This is the lower outside wall of a phone stand's turning body; a small remote parks in its front. Datum: the body's axis, heights above the table, y to the rear.

- Foot below: a fixed lip of radius 24 reaches up to 15. Further in, a fixed bearing retainer reaches up to 28.7, with radius 19.2 at its top; the dock's wall turns past it. The shell starts at 13.4, radius 27.
- Ring above, at 83: its lip, radius 24.6, enters 3 deep. A 5 mm round eye, centred at 83, hangs into the front.
- Cover inside: a disc of radius 24.2, top at 32.1, pushes the shell up. Its front is cut away.
- Inside, a cell reaches radius 23.8 at the rear, and leads reach y −15.4.
- Remote: 24.8 x 41.6, corners 8.5, 10.3 thick, back edges rounded at 2.3, back at y −19.7, centred at 51. Nail grooves lie in its sides, 4.8 from its back.
- Two magnets 6 x 2, at 51 ± 15.3, pull 3.6 N each.
- A folded arm passes behind at y 28.
- 200,000 a year.

The outside must stay a true cylinder between its neighbours. Drawn endwise with 1° of draft, 69.6 mm of height would cost 1.2 mm of radius. So the ABS shell is moulded in split halves that open front and rear. Two cores meet inside at height 42, and the wall is 2.25 to 2.6 mm thick.

A low mound carries the dock's rim. The pocket leaves about 0.3 mm round the remote, and its floor edges are rounded at 2.3. Scallops drop both sides of the rim to y −21.9 at mid-height, which bares the nail grooves. The magnets sit in 6.1 mm pockets 2 deep, with a thicker spine behind them, since the dock wall is only 2.3.

Four ribs inside start at 32.1, where the cover pushes, and fade out above. A notch with 0.07 mm of play takes the ring's eye and so keys the shell against turning. A short groove marks the lower front edge.

CAD program (FreeCAD, mm):

```python
"""Lower shell."""

import FreeCAD as App
import Part
from FreeCAD import Vector
import math

draft, core_draft = 1, 0.55
seam = 0.07
body_r, bore_r = 27, 24.75
shell_bottom = 13.4
ring_bottom = 83
ring_top = 85
eye_d = 5
lower_cores_meet = 42
cover_z = 29.5
cover_t = 2.6
cover_top = cover_z + cover_t
remote_w, remote_h, remote_r, remote_z, dock_y = 24.8, 41.6, 8.5, 51, -19.7
dock_play, dock_lip_y, scallop_y = 0.25, -27.5, -21.9
magnet_d = 6
dock_magnet_t = 2
magnet_ys = (-15.3, 15.3)


def tan(degrees):
    return math.tan(math.radians(degrees))


def both(*points):
    """The points and their mirror images across x = 0."""
    return [*points, *((-p[0], *p[1:]) for p in reversed(points))]


def level(z):
    """Sketch plane (x, y)."""
    return lambda u, v: Vector(u, v, z)


def front(y):
    """Sketch plane (x, z)."""
    return lambda u, v: Vector(u, y, v)


def side(x):
    """Sketch plane (y, z)."""
    return lambda u, v: Vector(x, u, v)


def outline(plane, *corners):
    """A polygon; a third number rounds that corner."""
    points = [plane(*c[:2]) for c in corners]
    bends = []
    for i, p in enumerate(points):
        r = corners[i][2] if len(corners[i]) == 3 else 0
        to_last = (points[i - 1] - p).normalize()
        to_next = (points[(i + 1) % len(points)] - p).normalize()
        inward = (to_last + to_next).normalize()
        half = to_last.getAngle(to_next) / 2
        reach = r / math.tan(half)
        bends.append((p + to_last * reach, p + inward * (r / math.sin(half) - r), p + to_next * reach, r))
    edges = []
    for i, (start, middle, end, r) in enumerate(bends):
        edges.append(Part.LineSegment(bends[i - 1][2], start).toShape())
        if r:
            edges.append(Part.Arc(start, middle, end).toShape())
    return Part.Wire(edges)


def panel(plane, u0, u1, v0, v1, r=0):
    """A rectangle between these limits, with corners of radius r."""
    return outline(plane, (u0, v0, r), (u1, v0, r), (u1, v1, r), (u0, v1, r))


def stadium(plane, at, length, width):
    """An upright slot."""
    u, v = at
    r = width / 2
    h = length / 2 - r
    a, b, c, d = plane(u + r, v - h), plane(u + r, v + h), plane(u - r, v + h), plane(u - r, v - h)
    return Part.Wire([
        Part.LineSegment(a, b).toShape(),
        Part.Arc(b, plane(u, v + h + r), c).toShape(),
        Part.LineSegment(c, d).toShape(),
        Part.Arc(d, plane(u, v - h - r), a).toShape(),
    ])


def dock_outline(y, grow, more=0):
    w, h = remote_w / 2 + grow, remote_h / 2 + grow + more
    return panel(front(y), -w, w, remote_z - h, remote_z + h, remote_r + grow)


def eye_outline(plane, play=0):
    """The ring's band with the eye that hangs from it."""
    r, f = eye_d / 2 + play, 1.2
    x = math.sqrt((r + f) ** 2 - f ** 2)
    touch_x, touch_z = x * r / (r + f), ring_bottom - f * r / (r + f)
    turn = (1.5 * math.pi - math.asin(f / (r + f))) / 2
    mid_x, mid_z = x + f * math.cos(turn), ring_bottom - f + f * math.sin(turn)
    band = Part.makePolygon([plane(u, v) for u, v in both((x, ring_bottom), (5, ring_bottom), (5, ring_top))])
    return Part.Wire(band.Edges + [
        Part.Arc(plane(-x, ring_bottom), plane(-mid_x, mid_z), plane(-touch_x, touch_z)).toShape(),
        Part.Arc(plane(-touch_x, touch_z), plane(0, ring_bottom - r), plane(touch_x, touch_z)).toShape(),
        Part.Arc(plane(touch_x, touch_z), plane(mid_x, mid_z), plane(x, ring_bottom)).toShape(),
    ])


def lower_room():
    """The inside of the lower shell, which two cores form."""
    meet, lean = lower_cores_meet, tan(core_draft)
    waist = bore_r - (ring_bottom - meet) * lean
    half, low, high, back = remote_w / 2 + 2.3, remote_z - remote_h / 2 - 2.2, remote_z + remote_h / 2 + 2.2, dock_y + 2.3
    dock_wall = Part.Face(outline(front(back + 1), *both((half, low, 10.5), (half + 0.15, meet), (half - 0.2, high, 10.5)))).extrude(Vector(0, -12, 0))
    dock_side = outline(side(-20), (-30, low), (back - 0.45, low, 4.5), (back, meet), (back - 0.35, high, 4), (-30, high))
    dock_wall = dock_wall.common(Part.Face(dock_side).extrude(Vector(40, 0, 0)))
    section = outline(front(0), (0, shell_bottom - 1), (waist + (meet - shell_bottom + 1) * lean, shell_bottom - 1), (waist, meet), (bore_r + lean, ring_bottom + 1), (0, ring_bottom + 1))
    room = Part.Face(section).revolve(Vector(0, 0, 0), Vector(0, 0, 1), 360)
    room = room.cut(dock_wall)
    spine = ((low + 3, 4.3, 0.15), (meet, 4.5, 0), (high - 3, 4.2, 0.28))  # behind the magnets
    room = room.cut(Part.makeLoft([panel(level(z), -w, w, back - 2, back + 1.1 - thinner) for z, w, thinner in spine], True, True))
    rib = Part.makeLoft([panel(level(z), r, 26, -w, w) for z, r, w in ((cover_top, 21.6, 0.7), (meet, 21.4, 0.85), (meet + 7, 24.7, 0.7))], True, True)
    for angle in (35, 145, 215, 325):  # ribs that the bottom cover bears on
        room = room.cut(rib.rotated(Vector(0, 0, 0), Vector(0, 0, 1), angle))
    return room.removeSplitter()


part = Part.makeCylinder(body_r, ring_bottom - shell_bottom, Vector(0, 0, shell_bottom))
mound = Part.makeLoft([dock_outline(dock_lip_y, 1.1), dock_outline(-26.6, 1.6, 1.3), dock_outline(-24.4, 2.4, 2.2), dock_outline(-18, 5, 0.8)], True, False, False, 8)  # the dock's mound
part = part.fuse(mound).removeSplitter()

# finger room beside the remote
reach = remote_h / 2 + 0.4
plane = side(-body_r)
rim = Part.makePolygon([plane(y, remote_z + z) for y, z in ((dock_lip_y - 0.2, -reach), (-32, -reach), (-32, reach), (dock_lip_y - 0.2, reach))])
curve = Part.BSplineCurve()
curve.interpolate([plane(y, remote_z + z) for y, z in ((dock_lip_y - 0.2, reach), (-24.3, 15.5), (-22.3, 9), (scallop_y, 0), (-22.3, -9), (-24.3, -15.5), (dock_lip_y - 0.2, -reach))])
scallop = Part.Face(Part.Wire(rim.Edges + [curve.toShape()]))
part = part.cut(scallop.extrude(Vector(2 * body_r, 0, 0)))

pocket = Part.makeLoft([dock_outline(dock_y, dock_play - 0.05), dock_outline(dock_y - 9, dock_play - 0.05 + 9 * tan(draft))], True, True)
pocket = pocket.makeFillet(2.3, [e for e in pocket.Edges if abs(e.CenterOfMass.y - dock_y) < 0.01])
part = part.cut(pocket)
for y in magnet_ys:
    part = part.cut(Part.makeCylinder((magnet_d + 0.1) / 2, dock_magnet_t, Vector(0, dock_y, remote_z + y), Vector(0, 1, 0)))
part = part.cut(lower_room())
part = part.cut(Part.Face(eye_outline(front(-23), seam)).extrude(Vector(0, -5, 0)))

# index groove
groove_y, spread = 0.45 - body_r, 2 * tan(15)
groove = Part.makeLoft([stadium(front(groove_y), (0, shell_bottom), 12, 1.2), stadium(front(groove_y - 1), (0, shell_bottom), 12 + spread, 1.2 + spread)], True, True)
part = part.cut(groove)

result = part.removeSplitter()
Part.show(result)
```
